The front right corner of a drone's guard takes the knocks and also has to land. We need a corner protector with a foot. Sizes in mm from the ridge on the guard's top face: u down the slope, y forward, w square to the face and upward.

- The guard is 3.5 thick and slopes 28°. Its edges meet at (95.5, 60), rounded to R6, and run toward (86.5, 12) and (48.5, 78.5). The rims are 5 to 6.4 wide.
- The foot touches ground at about u 98.9, y 48.5, w -26.
- The ground pushes 10 N, straight up.
- A propeller passes about 3.5 from the rim's inner edge, so nothing may reach further inward at rim level.
- It must stay on in a knock, yet be replaceable without changing the guard.
- 500 a year, no costly tooling.

A channel pushed over the corner protects the edge and needs no holes in the narrow rim. It is 3.7 mm high inside, 0.2 more than the guard, with 1.2 mm skins above and below and about 2.1 mm of plastic outside the edge. Its legs reach 17.5 mm along the side and 14 mm along the front, no further inward than the rim, so they take none of the propeller's room.

Near each end a 1.2 mm wide groove takes lacing tape round bumper and rim. Cut the tape and the bumper comes off. But the tape passes inside the rim: laid on the plain inner edge, at 0.6 mm thick, it would break the rule against reaching further inward by that much. So both skins have notches 0.7 mm deep in their inner edges, which take the tape with 0.1 mm to spare. They don't help alone, as the tape would still lie on the rim. The guard's designer is therefore asked for notches of the same depth in the rim's inner edge, at u 87.5, y 45.3 and at u 81.6, y 58.6, each with 1.2 mm of flat floor and R1 corners for a 2 mm cutter. They leave 5.2 - 0.7 = 4.5 mm of the side rim and 6.4 - 0.7 = 5.7 mm of the front rim. Bent in its own plane, the side rim bears (5.2 / 4.5)² = 1.3 times the stress there, and still more at the notch's corners, which the guard's designer has to check. The guard must have its notches before the bumper is made: until then the tape breaks the rule by 0.6 mm.

The propeller comes within 3.5 mm of the rim only at about y 34, behind the bumper. At the side tape, near y 45, the lower skin stands 36.3 mm from the propeller's axis and the blades reach 31.7 mm, which leaves 36.3 - 31.7 = 4.6 mm, or 4.6 - 0.6 = 4 mm as long as the rim has no notches; the front tape has more. The knot goes on top, never inside.

The foot tapers from a broad root to a 3.2 mm square. At 10 N that tip carries 10 / 10.2 = 1 MPa on average, and more at its outer edge, which touches first because the tip lies parallel to the sloping guard. It is a solid PETG print, built along y so that the layers run down the foot, not across it. PETG keeps the foot stiff, but it cracks sooner than a rubbery plastic in a hard side blow.

CAD program (build123d, mm):

```python
"""Bumper right. X, Y and Z of the part are the brief's u, y and w. FOOT_TIP, FEET_Z, RIDGE_X and RIDGE_Z are
measured level and upright from the drone's own origin; slope() leads from there to the guard's top face."""

import math
from build123d import *

GUARD_T = 3.5
SLOPE, RIDGE_X, RIDGE_Z, NOSE_Y = 28, 0.5, 31.9, 78.5
RAIL_U, TAB_U, NOTCH_U, RIB_Y, RIM_R = 23, 8.5, 18.3, 3.3, 6
NOTCH_Y = (41, 56)
STRAP_U, STRAP_SLOT_Y = (24.8, 29.5), 5.8
RIM_WAIST, RIM_CORNER, RIM_NOSE = (86.5, 12), (95.5, 60), (48.5, NOSE_Y)
BAY_WAIST, BAY_CORNER, BAY_NOSE = (79, RIB_Y), (89.5, 55.5), (49, 71.5)
GUARD_EDGE = [(22, -68.5, 2), (26.5, -75.3, 3), (56, -75.3, 5), (90.5, -63.5, 6), (90.5, -34.5, 10), (86.5, -12, 10), (*RIM_WAIST, 10),
              (*RIM_CORNER, RIM_R), (*RIM_NOSE, 5), (31, NOSE_Y, 3), (17, 68, 2), (17, 57.5, 1), (NOTCH_U, NOTCH_Y[1], 1.2), (NOTCH_U, NOTCH_Y[0], 1.2),
              (11, NOTCH_Y[0], 1.5), (TAB_U, 38.5, 1.5), (TAB_U, 33, 1.5), (12, 30, 2), (20.5, 30, 1.5), (RAIL_U, 27.5, 1.5),
              (RAIL_U, 7.5, 1), (STRAP_U[0], STRAP_SLOT_Y, 1.2), (STRAP_U[0], -STRAP_SLOT_Y, 1.2), (RAIL_U, -7.5, 1), (RAIL_U, -45, 1.5), (22, -47, 1.5)]
FEET_Z, FIT = -38.5, 0.2  # height of the ground under the foot; room beside a printed face
BUMPER_WALL, BUMPER_SKIN, BUMPER_LEGS, TIE_W, TIE_T, TIE_SETBACK = 2.3, 1.2, (17.5, 14), 1, 0.6, 1.6
GUARD_ROOM = GUARD_T + FIT  # a printed channel or catch that takes a guard's edge
BUMPER_H, BUMPER_MIDDLE = GUARD_ROOM + 2 * BUMPER_SKIN, GUARD_ROOM / 2 - GUARD_T
FOOT_ROOT, FOOT_TIP = [(88, 46), (93.8, 45), (95.5, 59), (88.8, 62)], (75.5, 48.5)
FOOT_TIP_W = 3.2


def rounded(corners, plane=Plane.XY):
    """A face through corners (x, y, radius), bounded by lines and arcs."""
    turns = []
    for before, here, after in zip([corners[-1], *corners], corners, [*corners[1:], corners[0]]):
        at, radius = Vector(*here[:2]), here[2] if len(here) > 2 else 0
        back, on = (Vector(*before[:2]) - at).normalized(), (Vector(*after[:2]) - at).normalized()
        half = math.acos(back.dot(on)) / 2
        leg, rise = radius / math.tan(half), radius / math.sin(half) - radius
        turns.append((at + back * leg, at + (back + on).normalized() * rise, at + on * leg) if radius else (at,))
    edges = []
    for turn, following in zip(turns, [*turns[1:], turns[0]]):
        edges += [Edge.make_three_point_arc(*turn)] if len(turn) > 1 else []
        edges.append(Edge.make_line(turn[-1], following[0]))
    face = Face(Wire(edges))
    return plane * (face if face.normal_at().Z > 0 else -face)


def slope(side=1):
    """The top face of a guard, with its origin on the ridge."""
    return Pos(side * RIDGE_X, 0, RIDGE_Z) * Rot(0, side * SLOPE, 0)


def rim_place(toward, distance):
    """On the guard's outer edge, so far from the front corner: x along the edge, y square to it."""
    way = (Vector(*toward) - Vector(*RIM_CORNER)).normalized()
    return Location(Plane(Vector(*RIM_CORNER) + way * distance, x_dir=way, z_dir=(0, 0, 1)))


def rim_width(toward, distance, inner):
    """How wide the guard's rim is, so far from the front corner."""
    place = rim_place(toward, distance)
    a, b = ((place.inverse() * Pos(*p)).position for p in (BAY_CORNER, inner))
    return a.Y - a.X * (b.Y - a.Y) / (b.X - a.X)


RIM_LEGS = [(RIM_WAIST, BUMPER_LEGS[0], BAY_WAIST), (RIM_NOSE, BUMPER_LEGS[1], BAY_NOSE)]
side = 1

ends, ways = [], []
for toward, distance, inner in RIM_LEGS:
    width, place = rim_width(toward, distance, inner), rim_place(toward, distance)
    ends.append([(*tuple((place * Pos(0, y)).position)[:2], 0.5) for y in (width, -math.copysign(BUMPER_WALL, width))])
    ways.append(Plane(place).x_dir)
half = math.acos(ways[0].dot(ways[1])) / 2
corner = Vector(*RIM_CORNER) - (ways[0] + ways[1]).normalized() * (BUMPER_WALL / math.sin(half))
tip = (slope().inverse() * Pos(*FOOT_TIP, FEET_Z + FOOT_TIP_W / 4)).position
sole = -GUARD_T - BUMPER_SKIN
with BuildPart() as bumper:
    with BuildSketch(Plane.XY.offset(sole)):
        add(rounded([*ends[0], (corner.X, corner.Y, RIM_R + BUMPER_WALL), *ends[1][::-1], (*BAY_CORNER, RIM_R)]))
    extrude(amount=BUMPER_H)
    with BuildSketch(Plane.XY.offset(-GUARD_T)):  # the guard lies on the channel's floor, with room above and at its edge
        add(rounded(GUARD_EDGE))
        offset(amount=FIT)
    extrude(amount=GUARD_ROOM, mode=Mode.SUBTRACT)
    for toward, distance, inner in RIM_LEGS:  # grooves that keep the ties from sliding off
        width = rim_width(toward, distance - TIE_SETBACK, inner)
        # The second, in the skins' inner edges, lines up with the notch asked for in the guard's rim; only both together keep the tie out of the propeller's room
        for edge, depth in ((-math.copysign(BUMPER_WALL, width), TIE_T), (width, TIE_T + FIT / 2)):
            with Locations(rim_place(toward, distance - TIE_SETBACK) * Pos(0, edge, BUMPER_MIDDLE)):
                Box(TIE_W + FIT, 2 * depth, BUMPER_H, mode=Mode.SUBTRACT)
    with BuildSketch(Plane.XY.offset(sole)):
        add(rounded(FOOT_ROOT))
    with BuildSketch(Plane(tip)):
        Rectangle(FOOT_TIP_W, FOOT_TIP_W)
    loft()
    if side < 0:
        mirror(about=Plane.YZ, mode=Mode.REPLACE)

result = bumper.part
```
